Inside a pressure gauge, a flat link pulls on the crank of a toothed sector. They need a pivot that runs freely for years without oil.

Heights are from the sector's upper face:
- Sector: brass, 0.8 thick, with a hole of 1.2 mm. The pivot is fixed here for good.
- Link: bronze, 0.5 thick, 3.6 wide, with a hole of 2.05 mm. It lies on the sector, turns through about 25 degrees, and must not lift off.
- A fixed plate lies 1.4 mm above the sector's upper face, another 2.4 mm below that face. The pivot passes between them without touching.
- The force is only what moves the pointer, but lost motion shows on the dial: 0.05 mm of play at most.
- 1,500 a year.

Three diameters do the three jobs. The shank is 1.24 mm, pressed into the 1.2 mm hole. It is 1.0 mm long, so it passes right through the sector and stands out by 0.2 mm, well clear of the lower plate. A square end would be 0.04 mm bigger than the hole, and would start askew or shave the brass. So that end has a chamfer of 0.1 mm: the tip is 1.04 mm across and enters freely, and the chamfer lies within the 0.2 mm that stands out, so no grip is lost.

The journal is 2.0 mm across, which gives the link 0.05 mm of play. It is 0.6 mm long for a link of 0.5 mm, so the link can't be pinched when the shank is pressed home against its shoulder.

The head is 3 mm across and 0.4 thick. It overlaps the link's hole by almost 0.5 mm all round and stays 0.4 mm below the upper plate.

Brass C360 runs dry against the bronze link and cuts without burrs at this size. The pin is turned shank first and parted off behind its head.

The model, in FreeCAD:

```python
"""Link pin."""

import FreeCAD as App
import Part
from FreeCAD import Vector

PRESS = 0.04
SLIP = 0.1
PIVOT_D = 1.2
LINK_T = 0.5
LINK_PIN_D = 2
LINK_HEAD_D = 3
FRAME_T = 0.8
LEAD_IN = 0.1  # chamfer that starts the shank in the sector's hole


def rod(d, low, high):
    return Part.makeCylinder(d / 2, high - low, Vector(0, 0, low))


p = rod(PIVOT_D + PRESS, -FRAME_T - 0.2 + LEAD_IN, 0).multiFuse([
    Part.makeCone((PIVOT_D + PRESS) / 2 - LEAD_IN, (PIVOT_D + PRESS) / 2, LEAD_IN, Vector(0, 0, -FRAME_T - 0.2)),
    rod(LINK_PIN_D, 0, LINK_T + SLIP),
    rod(LINK_HEAD_D, LINK_T + SLIP, 2 * LINK_T),
])

result = p.removeSplitter()
Part.show(result)
```
